The fixed arm of a hair straightener carries the hinge, the electronics and the cord's swivel. Sizes in mm; x from the cord end, z up from the rim.
- Outline shared with neighbours: 253.5 × 28.
- Pin Ø3 × 22 across at x 34, z 7.6, pulling up 465 N. The other arm's 15 wide tongue turns on it and stops 15° open, its tail pressing 430 N at x 27.
- Swivel axis z 4.5: journal Ø5.6 at x 8.7–10.8. Contact feet 3 × 3, base z −12, at (6.45, 3.78) and (12.55, −2.77).
- Board underside z −6, screws x 76, 117.5.
- Button Ø6 at x 110; four lamps Ø2.4 from x 123.5, pitch 6.5.
- Covers sit 1.6 deep in the rim; screws x 19, 87, 151.5; outside cap Ø11 × 3.6 at x 87.
- Cushions Ø5 at x 177, 221, base z −12.8.
- Splice noses Ø3.5 at x 30, 38.
- Rim up to 155 °C; 200,000 a year.

The rim's heat rules out ABS, so the shell is glass-filled, flame-retardant PBT, injection moulded with a straight pull. Its half-round back has a 1.8 mm wall and 1.5° of draft.

Two cheeks rise from the floor to hold the pin. At the pin they are 1.7 mm thick, so the bearing stress is 465 / 2 / (1.7 × 3) = 46 MPa, and 3 mm of material stands above the hole. The holes lie across the pull and are reamed after moulding to 2.98 mm, which grips the pin. Behind it, two ledges are cut to the tongue's angle at 15°, so that its tail lands flat.

A saddle supports the journal between the slip rings, and two pockets take the contacts' feet. The rim is stepped 1.6 mm deep, leaving a 1 mm lip round the covers. Bosses are rounded 0.5 mm at their feet. A sleeve at x 87 keeps the outer screw's creepage path to the board long. The back also has a shallow oval near the tip.

The model, in FreeCAD:

```python
"""Long shell."""

from math import cos, hypot, radians, sin, sqrt, tan
import FreeCAD as App
import Part
from FreeCAD import Vector

LENGTH, DEPTH = 253.5, 15
WIDTH = 28
WALL = 1.8
THIN = 1.2
PLAY = 0.1
LIP, REBATE = 1, 1.6  # the step in the rim that takes the inner covers
DRAFT, SHELL_DRAFT = 1, 1.5
END_R, NOSE_R, EDGE_R = 13, 14, 1.2  # corners of the outline at the cord end and at the tip; the cord end's creases
ROOT_R = 0.5  # at the foot of bosses
NOSE_X, NOSE_BACK, NOSE_DOWN = 240.5, 24, 56  # where the nose starts to fall, and the centre of its curve from there
OVAL_X, OVAL_L, OVAL_W, OVAL_DEEP = 223, 43, 6, 0.3
GAP, OPEN = 4.4, 15  # between the rims when shut; angle at rest
PIVOT_X = 34
PIVOT_Z = 7.6
PIN_L = 22
PIN_SEAT = 2.98
TONGUE_W = 15
TONGUE_WALL = 3
CHEEK_START, CHEEK_L, CHEEK_T, CHEEK_OVER, CHEEK_PLAY, STOP_X = 25.5, 15.5, 1.6, 4.5, 0.2, 27
CAP_D = 11
CAP_WELL = 3.7
LONG_CAP_X = 87
SCREW_L = 8
PILOT = 1.75
CLEAR = 2.5
BOSS_D = 4.6
SLEEVE_D = 7
FRONT_SCREW_X, COVER_SCREW_X, SCREW_SEAT = 151.5, 19, -4.4
PLATE_X = 199
SQUEEZE = 0.5  # cushions and pads are drawn this far into what they press on
TRAY_FLOOR = -8.3
CUSHION_D, CUSHION_H, CUSHION_X = 5, 5, 22  # 40 Shore A: a plate sinks from 7 N and is down at 18 N
LAMP_X = 123.5
LAMP_PITCH = 6.5
LAMP_D = 2.4
BUTTON_X = 110
BUTTON_D = 6
BOARD_T = 1.2
BOARD_Z = -4.8
BOARD_SCREWS = (76, 117.5)
SPLICES = (38, 30)
SOCKET_D = 3.42
SOCKET_TOP = -8
CORD_Z = 4.5
RINGS = {"live": (4.7, 8), "neutral": (10.8, 6)}  # start and diameter
RING_L = 3.5
SADDLE_X, SADDLE_T, SADDLE_W, SADDLE_PLAY = 9.5, 1.4, 18, 0.25  # the rotor's inner bearing, between the rings
RING_PROUD = 0.2
CONTACT_T = 0.3
CONTACT_W = 3
CONTACT_U = 3
CONTACT_KNEE = 5.5
CONTACT_LEAN = 5
POCKET_FLOOR = -12
POCKET_TOP = -7.5
ROOT = THIN - DEPTH  # bosses start here, inside the shell's wall
CAP_SEAT = CAP_WELL - DEPTH
CUSHION_SEAT = TRAY_FLOOR + SQUEEZE - CUSHION_H
JOURNAL_R = (RINGS["neutral"][1] + SADDLE_PLAY) / 2 - RING_PROUD
BOARD_FACE = BOARD_Z - BOARD_T
LAMPS = [LAMP_X + i * LAMP_PITCH for i in range(4)]
LEAN = radians(CONTACT_LEAN)


def post(x, d, root, end):
    """A drafted boss or well on the centre line, d across at its end."""
    height = abs(end - root)
    return Part.makeCone(
        d / 2 + height * tan(radians(DRAFT)), d / 2, height, Vector(x, 0, root), Vector(0, 0, end - root)
    )


def boss(body, x, d, end):
    """Adds a post that grows out of the wall, rounded at its foot."""
    reach = d / 2 + ROOT_R
    foot = App.BoundBox(x - reach, -reach, -DEPTH, x + reach, reach, end - 0.5)
    body = body.fuse(post(x, d, ROOT - PLAY, end))
    edges = [e for e in body.Edges if all(foot.isInside(p) for p in e.discretize(20))]
    return body.makeFillet(ROOT_R, edges)


def bore(x, d, z0, z1):
    return Part.makeCylinder(d / 2, z1 - z0, Vector(x, 0, z0))


def rib(x, y, length, width, root, end):
    """A rib or pocket with half the usual draft, length by width at its end."""
    height = abs(end - root)
    grow = 2 * height * tan(radians(0.6 * DRAFT))
    l, w = (length + grow) / 2, (width + grow) / 2
    wedge = Part.makeWedge(-l, 0, -w, -width / 2, -length / 2, l, height, w, width / 2, length / 2)
    turn = App.Rotation(Vector(1, 0, 0), 90 if end > root else -90)
    wedge.Placement = App.Placement(Vector(x, y, root), turn)
    return wedge


def slot(a, b, r, normal):
    """A face with round ends of radius r about a and b."""
    along = (b - a).normalize() * r
    across = normal.cross(along)
    edges = [
        Part.LineSegment(a - across, b - across).toShape(),
        Part.Arc(b - across, b + along, b + across).toShape(),
        Part.LineSegment(b + across, a + across).toShape(),
        Part.Arc(a + across, a - along, a - across).toShape(),
    ]
    return Part.Face(Part.Wire(edges))


def plan(inset):
    """An arm's outline at its rim, before the round back trims its sides."""
    end_r, nose_r = END_R - inset, NOSE_R - inset
    end_x, nose_x = inset + end_r, LENGTH - inset - nose_r
    end_y, nose_y = (WIDTH + 1) / 2 - END_R, (WIDTH + 1) / 2 - NOSE_R
    corners = (
        (end_x, -end_y, end_r, 180),
        (nose_x, -nose_y, nose_r, 270),
        (nose_x, nose_y, nose_r, 0),
        (end_x, end_y, end_r, 90),
    )
    arcs = [Part.makeCircle(r, Vector(x, y, 0), Vector(0, 0, 1), a, a + 90) for x, y, r, a in corners]
    edges = []
    for arc, following in zip(arcs, arcs[1:] + arcs[:1]):
        start = arc.valueAt(arc.LastParameter)
        end = following.valueAt(following.FirstParameter)
        edges += [arc, Part.LineSegment(start, end).toShape()]
    return Part.Wire(edges)


def hull(inset=0):
    """An arm's solid form, inset from its skin.

    The nose's facets meet the round back in a sharp diagonal crease."""
    a = radians(SHELL_DRAFT)
    radius = (WIDTH / 2 - DEPTH * tan(a)) / (1 / cos(a) - tan(a))
    side, low = (radius - inset) * cos(a), radius - DEPTH - (radius - inset) * sin(a)
    rim = side - low * tan(a)
    height = DEPTH + 1
    foot = plan(inset + height * tan(a)).translated(Vector(0, 0, -height))
    outline = Part.makeLoft([plan(inset), foot], True, True)
    section = Part.Wire([
        Part.LineSegment(Vector(-1, rim, 0), Vector(-1, -rim, 0)).toShape(),
        Part.LineSegment(Vector(-1, -rim, 0), Vector(-1, -side, low)).toShape(),
        Part.Arc(Vector(-1, -side, low), Vector(-1, 0, inset - DEPTH), Vector(-1, side, low)).toShape(),
        Part.LineSegment(Vector(-1, side, low), Vector(-1, rim, 0)).toShape(),
    ])
    form = Part.Face(section).extrude(Vector(LENGTH + 2, 0, 0)).common(outline)
    if not inset:
        creases = [
            e
            for e in form.Edges
            if min(e.BoundBox.YLength, e.BoundBox.ZLength) > 0.5 and e.CenterOfMass.x < LENGTH / 2
        ]
        form = form.makeFillet(EDGE_R, creases)
    return form


def under_face(drop=0):
    """All that lies more than drop below an arm's inner face, which falls away at the nose."""
    x, r = NOSE_X - NOSE_BACK, hypot(NOSE_BACK, NOSE_DOWN) - drop
    knee = x + sqrt(r**2 - (NOSE_DOWN - drop) ** 2)
    back = Vector(-1, -WIDTH, -drop)
    top = Vector(knee, -WIDTH, -drop)
    middle = Vector(x + r * sin(radians(45)), -WIDTH, r * cos(radians(45)) - NOSE_DOWN)
    tip = Vector(x + r, -WIDTH, -NOSE_DOWN)
    bottom = Vector(-1, -WIDTH, -NOSE_DOWN)
    profile = Part.Wire([
        Part.LineSegment(back, top).toShape(),
        Part.Arc(top, middle, tip).toShape(),
        Part.LineSegment(tip, bottom).toShape(),
        Part.LineSegment(bottom, back).toShape(),
    ])
    return Part.Face(profile).extrude(Vector(0, 2 * WIDTH, 0))


def hollow_back(cap_x):
    """A half-round back of even wall, with the seat of one screw cap."""
    room = hull(WALL).cut(post(cap_x, CAP_D + 2 * THIN, -DEPTH, CAP_SEAT + THIN))
    return hull().cut(room).cut(bore(cap_x, CAP_D, -DEPTH - 1, CAP_SEAT))


def arm_shell(cap_x, screw_x):
    """Rebate, nose, oval, cushion seats and the inner cover's fixings."""
    reach = (OVAL_L - OVAL_W) / 2
    oval = slot(
        Vector(OVAL_X - reach, 0, -DEPTH - 1), Vector(OVAL_X + reach, 0, -DEPTH - 1), OVAL_W / 2, Vector(0, 0, 1)
    )
    oval = oval.extrude(Vector(0, 0, WALL + 1)).cut(hull(OVAL_DEEP))
    shell = (
        hollow_back(cap_x)
        .cut(oval)
        .cut(hull(LIP).cut(under_face(REBATE)))
        .common(under_face())
    )
    for x in (PLATE_X - CUSHION_X, PLATE_X + CUSHION_X):
        shell = boss(shell, x, CUSHION_D + 2 * THIN, CUSHION_SEAT + THIN)
        shell = shell.cut(bore(x, CUSHION_D, CUSHION_SEAT, 0))
    shell = boss(shell, FRONT_SCREW_X, BOSS_D, SCREW_SEAT - THIN)
    shell = shell.cut(bore(FRONT_SCREW_X, PILOT, WALL - DEPTH, 0))
    return shell.cut(bore(screw_x, CLEAR, CAP_SEAT - 1, 0))


ribs = Part.makeCompound([  # the opening stop, under the tongue's tail
    rib(STOP_X, side * (TONGUE_W - TONGUE_WALL + 1) / 2, CHEEK_T, TONGUE_WALL + 1, -DEPTH, PIVOT_Z)
    for side in (1, -1)
])
swung = (  # the short arm on the long one
    Part.makeBox(PIVOT_X, WIDTH, DEPTH, Vector(0, -WIDTH / 2, GAP))
    .rotated(Vector(PIVOT_X, 0, PIVOT_Z), Vector(0, 1, 0), -OPEN)
)
ribs = ribs.cut(swung)
for side in (1, -1):
    y = side * (TONGUE_W / 2 + CHEEK_PLAY + CHEEK_T / 2)
    ribs = ribs.fuse(rib(CHEEK_START + CHEEK_L / 2, y, CHEEK_L, CHEEK_T, -DEPTH, PIVOT_Z + CHEEK_OVER))
ribs = ribs.fuse(rib(SADDLE_X, 0, SADDLE_T - 2 * PLAY, SADDLE_W, -DEPTH, CORD_Z + JOURNAL_R - 1))
journal = slot(
    Vector(SADDLE_X - SADDLE_T, 0, CORD_Z),
    Vector(SADDLE_X - SADDLE_T, 0, CORD_Z + 2 * JOURNAL_R),
    JOURNAL_R,
    Vector(1, 0, 0),
).extrude(Vector(2 * SADDLE_T, 0, 0))
ribs = ribs.cut(journal)
ribs = ribs.cut(rib(SADDLE_X, JOURNAL_R / 2, 2 * SADDLE_T, 1.8, CORD_Z, POCKET_TOP + 2))  # the live lead's way
for (start, d), side in zip(RINGS.values(), (1, -1)):  # a pocket for each contact's foot
    x = start + RING_L / 2
    y = side * (
        d / 2 / cos(LEAN) + (CORD_Z - POCKET_FLOOR - CONTACT_KNEE) * tan(LEAN) + CONTACT_T - CONTACT_U / 2
    )
    ribs = ribs.fuse(rib(x, y, CONTACT_W + 2 * THIN, CONTACT_U + 2 * THIN, -DEPTH, POCKET_TOP))
    ribs = ribs.cut(rib(x, y, CONTACT_W + PLAY, CONTACT_U - PLAY, POCKET_TOP, POCKET_FLOOR))
ribs = ribs.cut(under_face(REBATE + 1).cut(hull(WALL / 2))).removeSplitter()

shell = arm_shell(LONG_CAP_X, LONG_CAP_X).fuse(ribs)
# keeps the plated cap's screw 8 mm of creepage from the board
shell = shell.fuse(post(LONG_CAP_X, SLEEVE_D, CAP_SEAT + THIN, BOARD_Z + 1))
shell = shell.cut(post(LONG_CAP_X, BOSS_D + 3 * PLAY, BOARD_Z + 1, CAP_SEAT + THIN))
shell = boss(shell, COVER_SCREW_X, BOSS_D, SCREW_SEAT - THIN)
shell = shell.cut(bore(COVER_SCREW_X, PILOT, WALL - DEPTH, 0))
for x in BOARD_SCREWS:
    shell = boss(shell, x, BOSS_D, BOARD_FACE)
    shell = shell.cut(bore(x, PILOT, BOARD_Z - SCREW_L - 0.6, 0))
for x in SPLICES:
    shell = boss(shell, x, SOCKET_D + 2 * THIN, SOCKET_TOP)
    shell = shell.cut(bore(x, SOCKET_D, WALL - DEPTH, 0))
for x in LAMPS:
    shell = shell.cut(bore(x, LAMP_D + 2 * PLAY, -DEPTH - 1, 0))
shell = shell.cut(bore(BUTTON_X, BUTTON_D + 4 * PLAY, -DEPTH - 1, 0))
pivot_hole = Part.makeCylinder(PIN_SEAT / 2, PIN_L, Vector(PIVOT_X, -PIN_L / 2, PIVOT_Z), Vector(0, 1, 0))

result = shell.cut(pivot_hole).removeSplitter()
Part.show(result)
```
